Two folding blades of a toy helicopter's lower rotor are carried between this piece and a screwed cap; z = 0 is the blade plane. The blade roots are 1.4 mm thick with 3.0 mm holes, 16.4 mm either side of the mast, and must swing freely, while the cap's underside meets the holder at z = -0.8 and its outer plate lies from 0.8 to 2.0, with four 5 mm long, 1.4 mm tapping screws at x = ±16.4 and ±9.4. A 2.96 mm steel tube, knurled over its top 2.8 mm, drives it from below, ending at z = -1 under a brass bush of 3.6 x 1.6 mm, knurled outside, that it also holds; a fixed 5.4 mm hole surrounds the tube up to z = -13, with a thrust face at z = -16, and each blade pulls outward with 5 N at 3,300 rpm, at up to 13 mN m, on 100,000 toys a year. Up to z = 0.8 the cap has a hollow of 13 x 9.6 mm round the mast, and 3.0 mm holes at x = ±9.4.

The blades turn on the holder itself, so I mould it in acetal, which slides well against their roots. A 1.2 mm plate lies under the blades, 12 mm wide at the mast and 5.8 mm along the arms.

Four 2.8 mm studs rise from it to z = 0.8. The outer two are the pivots, with 0.2 mm of play in the blade holes; the inner two locate the cap. Because the studs meet the cap's plate, tightening a screw cannot pinch a 1.4 mm root in its 1.6 mm gap. The studs also run 1.3 mm below the plate, which gives each screw 3.8 mm of thread.

A sleeve reaches down the tube to z = -15.9, so the rotor cannot rock on it and rests on the thrust face when stopped. It tapers from 5 to 4.7 mm and clears the 5.4 mm hole. Its bore grips at 2.89 mm over the top 6 mm and is drafted below. Above it, a 5.4 mm hub holds the bush in line.

The model, in CadQuery:

```python
"""Lower holder."""

from math import radians, tan
import cadquery as cq

POD_Z = 13  # over the floor, as are LOWER_ROTOR_Z and UPPER_GEAR_Z; COLUMN_TOP counts from here
LOWER_ROTOR_Z = 59
PILOT_D = 1.1
BORE_DRAFT = 0.6
LEAD_IN = 0.3
PRESS, GRIP_L = 0.07, 6  # interference of metal in a moulded seat, and the most of its length that is straight
SMALL_PRESS = 0.05  # of the brass bush, into whose knurl the acetal settles
UPPER_GEAR_Z = 10
PLAY = 0.04  # in the bushes
TUBE_BORE = 3
TUBE_D = TUBE_BORE - PLAY
TUBE_L = 48
FLANGE_T = 0.5
GUIDE_D = 3.6
GUIDE_L = 1.6
COLUMN_TOP = 29.5
PIVOT_X, CLAMP_X, ARM_W, BODY_W, BODY_X, SHOULDER_X = 16.4, 9.4, 5.8, 12, 6.5, 9.8
JAW = 0.8
PLATE_T = 1.2
STUD_D = 2.8
STUD_UNDER = 1.3
SLEEVE_D = 5
SLEEVE_TIP_D = 4.7
GUIDE_HUB_D = 5.4
SLEEVE_FOOT = POD_Z + COLUMN_TOP + FLANGE_T + 0.1 - LOWER_ROTOR_Z
GUIDE_SEAT = UPPER_GEAR_Z + TUBE_L - LOWER_ROTOR_Z
BORE_SLOPE = tan(radians(BORE_DRAFT))


def turned(*points):
    """A solid of revolution from its half section in the XZ plane."""
    return cq.Workplane("XZ").polyline(points).close().revolve(360, (0, 0, 0), (0, 1, 0))


def seat(d, z0, z1):
    """A bore from its mouth at z0 to z1, with a lead-in; a deep one is drafted ahead of the length that grips."""
    way, drafted = (1 if z1 > z0 else -1), abs(z1 - z0) - LEAD_IN - GRIP_L
    r = d / 2 + max(drafted, 0) * BORE_SLOPE
    knee = [(d / 2, z1 - way * GRIP_L)] if drafted > 0 else []
    return turned((0, z0), (r + LEAD_IN / 2, z0), (r, z0 + way * LEAD_IN), *knee, (d / 2, z1), (0, z1))


PIVOTS = [(PIVOT_X, 0), (-PIVOT_X, 0)]
CLAMPS = [(CLAMP_X, 0), (-CLAMP_X, 0)]
CAP_TOP = JAW + PLATE_T


def holder_base():
    """The plate under the blades, with a stud for each pivot and each clamp screw."""
    quarter = [(SHOULDER_X, ARM_W / 2), (BODY_X, BODY_W / 2)]
    half = quarter + [(-x, y) for x, y in reversed(quarter)]
    plate = (
        cq.Workplane("XY", origin=(0, 0, -CAP_TOP))
        .polyline(half + [(-x, -y) for x, y in half])
        .close()
        .extrude(PLATE_T)
    )
    arms = cq.Workplane("XY", origin=(0, 0, -CAP_TOP)).slot2D(2 * PIVOT_X + ARM_W, ARM_W).extrude(PLATE_T)
    plate = (
        plate.union(arms)
        .edges("|Z")
        .filter(lambda e: abs(e.Center().x) < SHOULDER_X + 1)
        .fillet(1.5)
        .faces("<Z")
        .edges()
        .chamfer(0.25)
    )
    studs = (
        cq.Workplane("XY", origin=(0, 0, JAW))
        .pushPoints(PIVOTS + CLAMPS)
        .circle(STUD_D / 2)
        .extrude(-(JAW + CAP_TOP + STUD_UNDER))
    )
    return (
        plate.union(studs)
        .faces(">Z")
        .workplane(origin=(0, 0, 0))
        .pushPoints(PIVOTS + CLAMPS)
        .hole(PILOT_D)
    )


def make_lower_holder():
    sleeve = turned((0, SLEEVE_FOOT), (SLEEVE_TIP_D / 2, SLEEVE_FOOT), (SLEEVE_D / 2, -CAP_TOP), (0, -CAP_TOP))
    hub = cq.Workplane("XY", origin=(0, 0, -JAW)).circle(GUIDE_HUB_D / 2).extrude(GUIDE_SEAT + GUIDE_L + JAW)
    return (
        holder_base()
        .union(sleeve)
        .union(hub)
        .cut(seat(TUBE_D - PRESS, SLEEVE_FOOT, GUIDE_SEAT))
        .cut(seat(GUIDE_D - SMALL_PRESS, GUIDE_SEAT + GUIDE_L, GUIDE_SEAT))
    )


result = make_lower_holder()
```
